Seal the joint between a cast housing and its plastic cap, on a robot arm that must meet IP54.

The housing's rim is flat but cut at 22° to the joint's axis. Seen along that axis it is nearly round: its outer radius grows from 70.3 mm on the high side to 76.8 mm on the low side, and the rim is 6 mm wide. The cap's edge is 2.4 mm wide. The cap stops 2 mm above the rim, held by only four M3 screws that stand well inside, so it can't press hard. Ribs on the cap enter the housing 0.4 mm inside the rim.

The cap comes off for service and has to go back on without anyone lining up the seal. Splashed coolant, 0 to 50 °C. Each arm has two; 2,000 a year.

Four screws set far from the rim can't squeeze solid rubber evenly, so I choose soft closed-cell foam. At 3 mm thick it is pressed to 2 mm, a third of its height, which also takes up unevenness in a moulded cap. Closed cells keep it from soaking up coolant.

It is a flat ring, die cut from sheet. A slanted cut through a round barrel is longer than it is wide, so the outline is stretched by 1 / cos 22° = 1.08 along the slope, to about 157 × 147 mm.

The foam stands square to the slanted rim, so its top leans 3 × sin 22° = 1.1 mm toward the low side. A ring set evenly on the rim, 0.4 mm inside its outer edge and as wide as the wall allows, would stand 0.7 mm proud of the housing there. On the high side it would lean into the way of the cap's ribs, and the cap's edge would meet only 2.4 − 0.4 − 1.1 = 0.9 mm of foam. So the ring is 0.6 mm narrower than the rim at each edge, and sits 0.6 mm, about half the lean, up the slope. It is stuck on with its outer edge flush with the rim's on the high side and 1.2 mm inside it on the low side. That keeps the foam within the housing's outline, frees the ribs and gives the cap's edge at least 1.2 mm of foam. Adhesive on the housing's side keeps the ring in place when the cap is lifted.

The model, in build123d:

```python
"""Large cap gasket. Closed-cell foam, self-adhesive on the housing's side."""

import math
from types import SimpleNamespace
from build123d import *

SEAM_GAP = 0.5  # between a housing's end and the port that its output turns
BELLY_AT = -10  # the barrel is widest here
CIRCLE = 12  # screws in each circle of a gear
HEAD_PLAY = 0.4
RIM_LIP = 0.8
LIP_SUNK = 0.4
SEAM_REBATE = (2, 1.15)
GASKET_THICK = 3
GASKET_SHIFT = 0.6  # up the slope, about half of what the foam's top leans down it; the ring is that much narrower than the rim at each edge
CAM_PILOT = 3
BEARING_WIDTH = 7
BEARING_SHOULDER = 1.5
STATOR_TOP = 15
CAN_TOP = 26
WEB_FOOT = 5.1
WEB_TOP = 10
MOUNT_HEIGHT = 16.5
POST_LAND = 4
BEARING_LIP = (1.2, 0.8)  # under the bearing of the cable tube: width and thickness
RING_THICK = 4
TRACK_WIDTH = 5
TUBE_STEP = 0.5
BOARD_THICK = 1.6
MAIN_PLUG, WRIST_PLUG, TOOL_PLUG, LARGE_MOTOR_PLUG, MEDIUM_MOTOR_PLUG, SMALL_MOTOR_PLUG = (SimpleNamespace(pitch=p, rows=n, high=h, amps=a) for p, n, h, a in (
    (4.2, 5, 19.5, 13), (2.5, 5, 14, 8), (2.5, 3, 14, 8), (5.7, 4, 25, 23), (4.2, 4, 19.5, 13), (2.5, 4, 14, 8)))
METRIC = {d: SimpleNamespace(pitch=p, head=h, key=k, clear=c, sunk=s) for d, p, h, k, c, s in (
    (2.5, 0.45, 4.5, 2, 2.9, 5), (3, 0.5, 5.5, 2.5, 3.4, 6), (4, 0.7, 7, 3, 4.5, 7.5), (5, 0.8, 8.5, 4, 5.5, 9.5), (6, 1, 10, 5, 6.6, 11))}
LOW_HEAD = {4: SimpleNamespace(high=2.8, key=2.5), 5: SimpleNamespace(high=3.5, key=3)}  # DIN 7984


class Size(SimpleNamespace):
    """A joint size. Its frame: z along the axis from output to cap, x out of the side port, the origin where they cross."""

    def work_out(self):
        """The sizes that follow from the given ones."""
        self.end = SEAM_GAP - self.out
        self.slope = math.tan(math.radians(self.slant))
        self.seam_top = self.seam + self.slope * self.r
        self.rim_r = self.r - self.band
        self.lip_r = self.r - LIP_SUNK
        self.rim = RIM_LIP + self.band_width
        self.rim_screw_at = RIM_LIP + self.band_width / 2
        self.rim_bore = METRIC[self.rim_screw[0]].head + HEAD_PLAY
        self.rim_seat = LOW_HEAD[self.rim_screw[0]].high + self.head_sunk
        self.seam_ring = self.spigot - 2 * SEAM_REBATE[0]
        self.flange_face = -self.out - self.depth
        self.gear_face = 3 - self.out
        self.tube_foot = self.gear_face - 7
        self.tube_seat = self.tube[0] - TUBE_STEP
        self.flange_hole = self.tube[1] - 1
        self.ring_face = self.gear_face + self.spline_width
        self.hat_face = self.ring_face + self.ring_width
        self.shield_face = self.hat_face + self.hat_thick
        self.can_face = self.shield_face + self.plate
        self.shoulder = self.can_face + self.plate
        self.cam_face = self.gear_face + 3
        self.shaft_face = self.cam_face + self.cam_width - CAM_PILOT
        self.seal_track = self.front[0] + 2 * BEARING_SHOULDER
        self.front_bearing_at = self.shield_face + 2
        self.rotor_face = self.front_bearing_at + BEARING_WIDTH
        self.stator_face = self.rotor_face + 2
        self.core_top = STATOR_TOP - self.end_turn
        self.leads_floor = self.stator_d / 2 - 3.5
        self.brake_top = CAN_TOP + self.brake_height
        self.motor_ring_at = self.brake_top + 0.5
        self.shaft_end = self.motor_ring_at + RING_THICK
        self.motor_track_r = (self.track_d - TRACK_WIDTH) / 2
        self.web_foot = self.brake_top + WEB_FOOT
        self.tube_bearing_at = self.web_foot + BEARING_LIP[1]
        self.web_top = self.brake_top + WEB_TOP
        self.output_ring_at = self.web_top + 0.3
        self.output_track_r = (self.output_track_d - TRACK_WIDTH) / 2
        self.tube_top = self.web_top + RING_THICK
        self.channel = round(self.pillar_r / math.sqrt(2) - POST_LAND)
        self.board_at = self.brake_top + MOUNT_HEIGHT
        self.board_top = self.board_at + BOARD_THICK
        self.boss_foot = self.board_top + self.long_standoff
        self.cap_seat = self.boss_foot + 2.5


LARGE = Size(
    name="Large", r=75, belly=78, taper=8, out=87, port=108, seam=61, slant=22, top=111, crown=6, top_half=64.5, panel_half=48.5,
    band_width=9.5, band=1.7,  # the band covers the heads of the rim screws
    wall=6, blend_wall=9, spigot=132, link_slip=0.1, depth=14, rim_screw=(5, 12), rim_screws=20, head_sunk=0.2, seam_dowel=(4, 10), ledge=10, opening=120, tab_width=4,
    gear=32, ratio=120, gear_d=142, spline_d=110, flex_d=82, spline_width=20, ring_width=21, hat_thick=3, cam_width=14, outer_circle=132, inner_circle=100,
    gear_screw=(5, 40), output_screw=(5, 40), cam_screw=(4, 16), cam_circle=46, brake_screw=(4, 35), plate=4, spline_ring=87, brim_ring=118,
    stator_d=104, stator_bore=63, end_turn=7, can_d=112, leads_slot=14, front=(45, 58, "6809"), rear=(35, 47, "6807"), seal_d=54,
    spring_thick=0.5, spring_waves=5, preload=190, plug_way=0,
    shaft_head=56, rotor_seat=38, brake_seat=33, ring_seat=31, shaft_bore=27, tube=(25, 21), tube_seal=32, tube_bearing=(30, 37, "6706"), output_seal=130,
    brake_d=96, brake_height=22, brake_r=42, track_d=58, output_track_d=44, pillar_r=48, long_standoff=35, heat_pad=(48, 20), board_r=58, board_flat=52, board_hole=22,
    plugs=dict(port=(MAIN_PLUG, (36, 15)), tube=(MAIN_PLUG, (-27, 0)), motor=(LARGE_MOTOR_PLUG, (31, -13))), riser=58, wire=3.4, motor_wire=3.8,
    rated=280, peak=430, motor="1250 W, 3.3 Nm at 23 A rated, 6 Nm peak", brake_nm=5, brake_watts=15,
    grams=dict(flexspline=330, spline=640, outer=980, inner=700, cam=400, stator=900, winding=520, rotor=380, brake=690, disc=25, hub=45))


def polar(r, angle, z=0):
    return Vector(r * math.cos(math.radians(angle)), r * math.sin(math.radians(angle)), z)


def circle_angles(count=CIRCLE, start=0):
    return [start + k * 360 / count for k in range(count)]


def loop(points):
    return Wire([Edge.make_spline(points, periodic=True, parameters=list(range(len(points) + 1)))])


def barrel_r(j, z):
    if z < BELLY_AT:
        return j.belly - (j.belly - j.r) * ((BELLY_AT - z) / (BELLY_AT - j.end)) ** 3
    return j.belly - j.taper * ((z - BELLY_AT) / (j.seam_top - BELLY_AT)) ** 2


def seam_r(j, angle):
    """Radius of the barrel where the cap's slanted seam crosses it."""
    r = j.r
    for _ in range(4):
        r = barrel_r(j, j.seam + j.slope * polar(r, angle).X)
    return r


def gasket_points(j, inset, count=40):
    """The housing's mouth, that far inside its edge, laid flat and moved up the slope."""
    plan = [polar(seam_r(j, a) - inset, a) for a in circle_angles(count)]
    return [Vector(p.X * math.hypot(1, j.slope) + GASKET_SHIFT, p.Y) for p in plan]


def gasket_insets(j):
    return GASKET_SHIFT, j.wall - GASKET_SHIFT


j = LARGE
j.work_out()

with BuildPart() as part:
    with BuildSketch():
        outer, inner = (loop(gasket_points(j, inset)) for inset in gasket_insets(j))
        add(Face(outer, [inner]))
    extrude(amount=GASKET_THICK)

result = part.part
```
